- Drives the output gear of a servo and carries the highest tooth load in it: 159 N at stall.
- Datum: lower end z = 0. Runs on a fixed, hardened 2 mm pin, between a gear at z -0.05 and a bush at z 7.1.
- Output gear: 32 teeth, module 0.5, 20°, profile shift -0.4, axis 10.5 mm away, face z 0.4 to 4.0. Ratio 3.2:1.
- A steel wheel 2.1 mm thick must be fixed to it with its underside at z 4.6, bringing in 0.42 N m.
- On the far side, 9 mm away, a wheel of 7.3 mm radius turns with its top face at z -0.05. It needs 0.3 mm of clearance from these teeth.
- 330 rpm, reversing, greased. Play here shows at the steering. 20,000 a year.

The 3.2:1 ratio needs 10 teeth. A shift of +0.4 thickens them at the root and leaves 1.06 mm of steel between root and bore. At stall, with 3.4 mm of face in mesh at worst, a tooth sees about 159 / (3.4 x 0.5 x 0.3) = 310 MPa. Hobbed and case-hardened 16MnCr5 carries that and the flank wear.

The neighbouring wheel reaches under these teeth. A plain boss at the lower end, 3 mm across and 0.5 mm long, lifts them clear of it while still standing on the gear below.

The upper 2.4 mm is turned to 5.3 mm before hobbing, so its stub teeth key the wheel. The extra 0.3 mm keeps the wheel off the bush.

The bore is reamed to 2.02 mm, since looseness here reaches the output. Pressing and hardening both change it, so the running fit must be gauged.

CAD program (FreeCAD, mm):

```python
"""Third pinion."""

import math

import FreeCAD as App
import Part
from FreeCAD import Vector

STAGES = {
    1: (0.3, 10, 50, 0.4, 0.03),
    2: (0.3, 13, 47, 0.3, 0.03),
    3: (0.3, 14, 46, 0.3, 0.03),
    4: (0.5, 10, 32, 0.4, 0.03),
}
PRESSURE_ANGLE, ROOT_ROUND = 20, 0.35  # the root's round is so many modules high
PINION_BORE = {1: 2.03, 2: 2.03, 3: 2.02}  # before the wheels are pressed on, which closes them a little; the slow pinion runs closest
PINION_L = {1: 3.1, 2: 4.9, 3: 7}
SPACER_D, SPACER_L = 3, 0.5  # a boss under pinion 3 keeps its teeth clear of wheel 2
STUB_D = {1: 4, 2: 4.3, 3: 5.3}  # each pinion's end is turned down to stub teeth that key it in its wheel
STUB_L = {1: 1, 2: 2, 3: 2.4}


def polar(r, degrees):
    return Vector(r * math.cos(math.radians(degrees)), r * math.sin(math.radians(degrees)), 0)


def pinion_of(stage):
    """Module, teeth, shift and backlash."""
    module, teeth, _, shift, _ = STAGES[stage]
    return module, teeth, shift, 0


def tip_d(gear):
    module, teeth, shift, _ = gear
    return module * (teeth + 2 + 2 * shift)


def root_d(gear):
    return tip_d(gear) - 4.5 * gear[0]


def spline(points):
    curve = Part.BSplineCurve()
    curve.interpolate(points)
    return curve.toShape()


def toothed(gear, outer_d):
    """An involute outline with one tooth on +x, out to a diameter."""
    module, teeth, shift, backlash = gear
    pitch_r, angle = module * teeth / 2, math.radians(PRESSURE_ANGLE)
    base_r, outer, inner = pitch_r * math.cos(angle), outer_d / 2, root_d(gear) / 2

    def half(r):
        roll = math.acos(min(base_r / r, 1))
        thick = module * (math.pi / 2 + 2 * shift * math.tan(angle)) - backlash
        return math.degrees(thick / 2 / pitch_r + math.tan(angle) - angle - math.tan(roll) + roll)

    foot = inner + ROOT_ROUND * module
    radii = [foot + (outer - foot) * k / 4 for k in range(5)]
    edges = []
    for k in range(teeth):
        at, pitch = k * 360 / teeth, 360 / teeth
        edges += [
            spline([polar(r, at - half(r)) for r in radii]),
            Part.Arc(polar(outer, at - half(outer)), polar(outer, at), polar(outer, at + half(outer))).toShape(),
            spline([polar(r, at + half(r)) for r in reversed(radii)]),
            Part.Arc(polar(foot, at + half(foot)), polar(inner, at + pitch / 2), polar(foot, at + pitch - half(foot))).toShape(),
        ]
    return Part.Face(Part.Wire(edges))


def pinion_blank(n):
    """The turned blank of pinion n, with its spacer at the bottom and its stub end on top."""
    stub, tip, edge = STUB_D[n] / 2, tip_d(pinion_of(n + 1)) / 2, 0.1
    end = PINION_L[n]
    shoulder = end - STUB_L[n]
    spacer = Part.makeCylinder(SPACER_D / 2, SPACER_L)
    body = Part.makeCylinder(tip, shoulder - SPACER_L, Vector(0, 0, SPACER_L))
    neck = Part.makeCylinder(stub, STUB_L[n] - 2 * edge, Vector(0, 0, shoulder))
    lead_in = Part.makeCone(stub, stub - edge, 2 * edge, Vector(0, 0, end - 2 * edge))
    return spacer.multiFuse([body, neck, lead_in]).removeSplitter()


n = 3
gear = pinion_of(n + 1)

# half a pitch of turn puts the blank's seam in a gap between teeth
blank = pinion_blank(n).rotated(Vector(0, 0, 0), Vector(0, 0, 1), 180 / gear[1])
pinion = toothed(gear, tip_d(gear) + 0.02).extrude(Vector(0, 0, PINION_L[n]))
pinion = pinion.common(blank)
pinion = pinion.cut(Part.makeCylinder(PINION_BORE[n] / 2, PINION_L[n] + 2, Vector(0, 0, -1)))

result = pinion
Part.show(result)
```
